Upright of a small moving tower, kept light; 600 a year, acid fumes. Origin between two lift rods, x forward, z up, mm. Guide and drive blocks bear forward on x 13.1. Guide block: M3 y ±10, z 256/281; dowels y ±19, z 268.5. Drive block: M3 y ±13.5, dowels y ±20, z 57; also M3 in its sides, 51.6 apart, x -17, z 43. Ahead, a foot bracket carries all: M4 y ±13, z 21/34; dowels y ±15, z 27.5. Dowels are 4 mm; their spacing scatters. Two straps, 52.1 wide, close the rear: M3 x -22/-13, z 205/276. Front cover: M3 y 0, z 102.5/226.5. A flat cable, 15 wide, crosses at z 49.5. A lead clip sits left at x -41, z 151. Keys must reach rod screws from both sides at x 0, z 130. Covers leave 63 width, x -45 to 20, z 2.5 to 299.5. Worst load: 20 N down, 208 ahead of the rods; the lift screw, x -11, passes it to the drive block.

The rods slide in the guide block, so the screw bears the knock's 20 N and the guide block only its couple. That bends the upright with 20 x (208 + 11) = 4,380 N mm from guide block to drive block, and with less below. A flat strip of 1.9 mm sheet, 56 mm wide, would lean over by some 40 mm. Folding 48 mm flanges back at both sides makes a channel in which the same moment causes about 2 MPa. It also encloses rods, screw and motor.

5052 folds without cracking and keeps the tower light. Screw holes, cable slot, the side windows for the key and the left lug for the lead clip are laser-cut in the flat.

The dowel holes come after bending, on the mill in one set-up, because they align the guides. In each pair the left hole is round, 4.02 mm, and places the piece. The right one is a slot, 5 x 4.04 mm, pointing at the first. It squares the piece and absorbs almost 0.5 mm of spacing error either way.

The model, in CadQuery:

```python
"""Spine. Channel that carries the guide, the Z drive, the board and both covers. A reamed hole places each dowelled piece, and a milled slot squares it."""

import cadquery as cq

BOTH = (-1, 1)
ALU = 1.9
CLEAR = {2.5: 2.9, 3: 3.4, 4: 4.5}
CLINCH_HOLE = {2.5: 4.2, 3: 4.2, 4: 5.4}
DOWEL_D = 4
DOWEL_SLIP = DOWEL_D + 0.02
DOWEL_SLOT = (DOWEL_D + 1, DOWEL_D + 0.04)  # length and width; it lies along the line of two dowels, and takes up the scatter of their distance
FLAT_W = 15
TOWER_BOARD_Z = 205
CARRIAGE_Z = (29, 47)
TOWER_Z = 7
FRONT_SCREWS_Z = (102.5, 226.5)
SPINE_W, SPINE_Z, SPINE_X, SPINE_REAR = 56, (4, 298), 13.1, -33
LUG_Z = 151
LUG_H = 14
LUG_REAR = -43.8
STRAP_SCREWS_X = (-22, -13)
STRAPS_Z = (TOWER_BOARD_Z, 276)
HEEL_T = 8
HEEL_Z = CARRIAGE_Z[1] - TOWER_Z
HEEL_TAPS = [(s * 13, z) for s in BOTH for z in (21, 34)]
HEEL_DOWELS = [(s * 15, 27.5) for s in BOTH]
BLOCK_Z = (239, 298)
BLOCK_TAPS = [(s * 10, z) for s in BOTH for z in (256, 281)]
BLOCK_DOWELS = [(s * 19, sum(BLOCK_Z) / 2) for s in BOTH]
Z_MOTOR_Z = 40
MOUNT_T = 6
MOUNT_TAPS, MOUNT_DOWELS = ([(s * y, 57) for s in BOTH] for y in (13.5, 20))
SPINE_DOWELS, SPINE_SLOTS = zip(HEEL_DOWELS, MOUNT_DOWELS, BLOCK_DOWELS)  # the left dowel of each pair stands in a hole, the right one in a slot
MOUNT_SIDE_TAP = (-17, Z_MOTOR_Z + MOUNT_T / 2)
YOKE_Z = 129
YOKE_H = 16


def bent_block(front, width, r):
    """A full-height block from the spine's rear to front, with its front corners rounded."""
    return (
        cq.Workplane("XY", origin=(0, 0, SPINE_Z[0]))
        .center((SPINE_REAR + front) / 2, 0)
        .rect(front - SPINE_REAR, width)
        .extrude(SPINE_Z[1] - SPINE_Z[0])
        .edges("|Z and >X")
        .fillet(r)
    )


def spine_channel():
    """The spine as it leaves the brake."""
    front = cq.Workplane("YZ", origin=(SPINE_X, 0, 0))
    side = cq.Workplane("XZ")

    channel = (
        bent_block(SPINE_X + ALU, SPINE_W, 2 * ALU)
        .cut(bent_block(SPINE_X, SPINE_W - 2 * ALU, ALU))
        .faces("<X")
        .edges("|Y")
        .fillet(3)
    )
    lug = (
        cq.Workplane("XZ", origin=(0, -SPINE_W / 2, 0))
        .center(LUG_REAR / 2, LUG_Z)
        .rect(-LUG_REAR, LUG_H)
        .extrude(-ALU)
        .edges("|Y")
        .fillet(1.5)
    )
    # for the key, to the rod screws
    key_window = (
        side.center((-13 + 4) / 2, YOKE_Z)
        .rect(17, YOKE_H)
        .extrude(SPINE_W, both=True)
        .edges("|Y")
        .fillet(3)
    )
    side_screws = [MOUNT_SIDE_TAP, *[(x, z) for x in STRAP_SCREWS_X for z in STRAPS_Z]]

    return (
        channel.union(lug)
        .cut(front.pushPoints(HEEL_TAPS).circle(CLEAR[4] / 2).extrude(ALU))
        .cut(front.pushPoints(BLOCK_TAPS + MOUNT_TAPS).circle(CLEAR[3] / 2).extrude(ALU))
        .cut(front.pushPoints([(0, z) for z in FRONT_SCREWS_Z]).circle(CLINCH_HOLE[3] / 2).extrude(ALU))
        # the flat cable's bare end passes
        .cut(front.pushPoints([(0, HEEL_Z + HEEL_T + 1.5)]).slot2D(FLAT_W + 6, 4).extrude(ALU))
        .cut(side.pushPoints(side_screws).circle(CLEAR[3] / 2).extrude(SPINE_W, both=True))
        .cut(key_window)
    )


front = cq.Workplane("YZ", origin=(SPINE_X, 0, 0))
spine = (
    spine_channel()
    .cut(front.pushPoints(SPINE_DOWELS).circle(DOWEL_SLIP / 2).extrude(ALU))
    .cut(front.pushPoints(SPINE_SLOTS).slot2D(*DOWEL_SLOT).extrude(ALU))
)

result = spine
```
